Job: the double-acting piston of an air gripper, 3,000 a year, at up to 0.6 MPa. Zero is the rear stop, a 16 mm boss on the cap; forward is positive.

The bore is 32 mm, widening behind 1.3, and its front wall stands at 13.7. Travel is 5.2 mm. The rear airway opens into the bore between −1.05 and 0.45, the front one from 13.15 to the wall, and air must reach the piston's faces at both stops.

A 9.92 mm rod joins from the front, its end at 6.0 with the piston at the rear stop. An M5 × 10 button-head screw holds it from behind; its 9.5 × 2.75 mm head must clear the cap. A 5.5 × 1 mm O-ring seals that joint. The piston also carries a 28.5 × 2 mm O-ring and a 31.4 × 25.5 × 2.5 mm split magnet ring. It steadies the rod's rear end, greased.

The piston is turned from 6061-T6 bar. Rim, grooves and rod pilot are cut in one chucking, which keeps them concentric. Anodising hardens the rim that steadies the rod.

The room of 13.7 mm less 5.2 mm of travel sets the length at 8.5 mm. Only a 16 mm boss has that length; the rim stops at 8.1 mm. At the front stop this keeps a 0.4 mm gap open, so front air reaches the face. At the rear the cap's own boss does the same.

The seal groove has a 28.55 mm floor, which squeezes the 2 mm cord to 1.73 mm, about 14%. It lies toward the rear, and the magnet groove in front of it, so neither airway meets the seal.

The rod stands 2.5 mm deep in a 10 mm pilot. The 3 mm counterbore sinks the screw head by 0.25 mm. A 0.8 mm deep seat squeezes the joint's O-ring by 20%.

The part in CadQuery (millimetres):

```python
"""Piston. Origin: middle of the rear face."""

import cadquery as cq

PISTON_STROKE = 5.2  # the piston's travel between its two stops
EDGE = 0.3  # lead-in chamfers and broken edges
WALL_Z = 22  # the bore's front wall; this and PISTON_Z, the rear stop, count from the gripper's rear face
ROD_HOLE = 10
PISTON_Z, PISTON_D = 8.3, 31.8
PISTON_L = WALL_Z - PISTON_Z - PISTON_STROKE
PISTON_RIM_L, PISTON_BOSS_D = 8.1, 16
SEAL_GROOVE_AT, SEAL_GROOVE_D, SEAL_GROOVE_W = 1.1, 28.55, 2.6  # the seal hugs the floor
MAGNET_GROOVE_AT, MAGNET_GROOVE_W = 4.6, 2.6
PILOT_DEPTH = 2.5  # the rod's end stands in the piston
GASKET_SEAT_D, GASKET_SEAT_DEPTH = 7.7, 0.8
PISTON_HOLE, HEAD_BORE_D, HEAD_BORE_DEPTH = 5.3, 10, 3  # for an M5 button head screw
MAGNET_BORE = 25.5

piston = cq.Workplane("XY").circle(PISTON_D / 2).extrude(PISTON_RIM_L).edges("%CIRCLE").chamfer(EDGE)
piston = piston.union(cq.Workplane("XY").circle(PISTON_BOSS_D / 2).extrude(PISTON_L))

# Grooves of seal and magnet; the bolt's counterbore, the gasket's seat and the rod's pilot
pilot_z = PISTON_L - PILOT_DEPTH
seal_groove = (
    cq.Workplane("XY", origin=(0, 0, SEAL_GROOVE_AT))
    .circle(PISTON_D).circle(SEAL_GROOVE_D / 2).extrude(SEAL_GROOVE_W)
)
magnet_groove = (
    cq.Workplane("XY", origin=(0, 0, MAGNET_GROOVE_AT))
    .circle(PISTON_D).circle(MAGNET_BORE / 2).extrude(MAGNET_GROOVE_W)
)
bore = (
    cq.Workplane("XZ")
    .polyline([
        (0, 0), (HEAD_BORE_D / 2 + EDGE, 0), (HEAD_BORE_D / 2, EDGE), (HEAD_BORE_D / 2, HEAD_BORE_DEPTH),
        (PISTON_HOLE / 2, HEAD_BORE_DEPTH), (PISTON_HOLE / 2, pilot_z - GASKET_SEAT_DEPTH),
        (GASKET_SEAT_D / 2, pilot_z - GASKET_SEAT_DEPTH), (GASKET_SEAT_D / 2, pilot_z), (ROD_HOLE / 2, pilot_z),
        (ROD_HOLE / 2, PISTON_L - EDGE), (ROD_HOLE / 2 + EDGE, PISTON_L), (0, PISTON_L),
    ])
    .close()
    .revolve(360, (0, 0), (0, 1))
)

result = piston.cut(seal_groove).cut(magnet_groove).cut(bore)
```
